Paper sticks, 6 mm thick and 350 mm long, fall upright out of a chute and through the roof of a candy chamber. Below, an arm waits with a socket whose mouth is 19 mm wide, 150 mm under the roof. Design the guide that brings each stick into that mouth.

The roof is 1.5 mm sheet with a 30 mm hole. The chute above it is 23.6 mm wide inside and ends just over the hole, so a stick may arrive anywhere in that width. The guide fixes to the roof's underside by two 3.3 mm pilot holes for 4.2 mm tapping screws, 26 mm to either side of the centre.

Sticks vary a little and may be damp. The guide is near food and warm, sugary air. 300 a year.

A stick that arrives anywhere in 23.6 mm must leave within a few millimetres of the centre. So the guide is a funnel followed by a straight throat, turned from acetal, which is slippery and safe near food.

The cone starts at the full 30 mm of the roof's hole, so there is no ledge, and narrows over 16 mm. The throat is 7.5 mm wide: 1.5 mm more than the stick, which lets a swollen one through. It runs straight for 34 mm.

In it a stick can lean by 1.5 / 34. The guide ends 50 mm below the roof, so over the last 100 mm the stick's end strays by 0.75 + 4.4 = 5.2 mm at most. The socket's mouth allows 6.5 mm.

A flange, 64 mm across and 3 mm thick, takes two screws against the roof. Below it the outside tapers to 16 mm.

The part in OpenSCAD (millimetres):

```openscad
// Stick guide.

$fn = 96;

TAPPING_CLEAR = 4.8;
GUIDE_D = 30;
GUIDE_H = 50;
GUIDE_CONE = 16;
THROAT_D = 7.5;
GUIDE_FIX = [[-26, 0], [26, 0]];
FLANGE_H = 3;
eps = 0.01;


// Plain holes down from each place.
module holes(places, d, depth = 6) {
    for (p = places)
        translate([p[0], p[1], -depth - eps])
            cylinder(d = d, h = depth + 2 * eps);
}


module guide_profile() {
    polygon([
        [THROAT_D / 2, -GUIDE_H],
        [8, -GUIDE_H],
        [GUIDE_D / 2 + 3, -8],
        [GUIDE_D / 2 + 3, -FLANGE_H],
        [32, -FLANGE_H],
        [32, 0],
        [GUIDE_D / 2, 0],
        [THROAT_D / 2, -GUIDE_CONE]
    ]);
}


module guide() {
    difference() {
        rotate_extrude() guide_profile();
        holes(GUIDE_FIX, TAPPING_CLEAR, FLANGE_H);
    }
}

guide();
```
